Each end of the spraying drone's body has two deck plates, 60 mm apart and 2 mm thick. Between the arm roots the gap is open, and spray would reach the leads inside. We need a wall to close it, 1,200 a year.

Take the middle of the wall's line as datum. Each deck has two slots on that line, 32.75 mm either side of the datum, 14.2 mm long and 2.2 mm wide. The arm root blocks leave at least 67 mm each way along the line. Sealant will close what remains at the edges.

The wall carries no planned load. It sees rain, pesticide and daily hosing. It goes in from above before the upper deck is laid on, and nothing may stand proud of the decks' outer faces, where covers and gaskets sit.

This is a flat closing wall, so one laser-cut blank of 2 mm 6061-T6 does the job, with no bends. It is anodised against the chemicals.

The body is 131 mm long, which leaves at least 1.5 mm at each end for sealant. It is 59.9 mm high, so the decks close on their root blocks and never jam on the panel.

Two 14 mm tabs on each long edge enter the decks' slots with 0.2 mm of play in length and thickness. They locate the panel without screws, and the upper deck traps it. Over the tabs it measures 63.6 mm against 64 mm across the decks, so the tips stay below the outer faces. The blank is symmetrical and can't be fitted the wrong way round.

CAD program (build123d, mm):

```python
"""Cheek panel, drawn flat: x runs along the wall's line from its middle, y is up from mid-height, and the slots' line lies at z = 1, half the thickness."""

from build123d import *

RAIL_HEIGHT = 60
DECK = 2
TAB = 14
PANEL_LENGTH = 131
GROMMET = (20, 25, 30)
length = PANEL_LENGTH
grommets = ()

with BuildPart() as part:
    with BuildSketch():
        Rectangle(length, RAIL_HEIGHT - 0.1)
        with Locations((length / 4, 0), (-length / 4, 0)):
            Rectangle(TAB, RAIL_HEIGHT + 2 * DECK - 0.4)
        for at in grommets:
            with Locations(at):
                Circle(GROMMET[1] / 2, mode=Mode.SUBTRACT)
    extrude(amount=DECK)

result = part.part
```
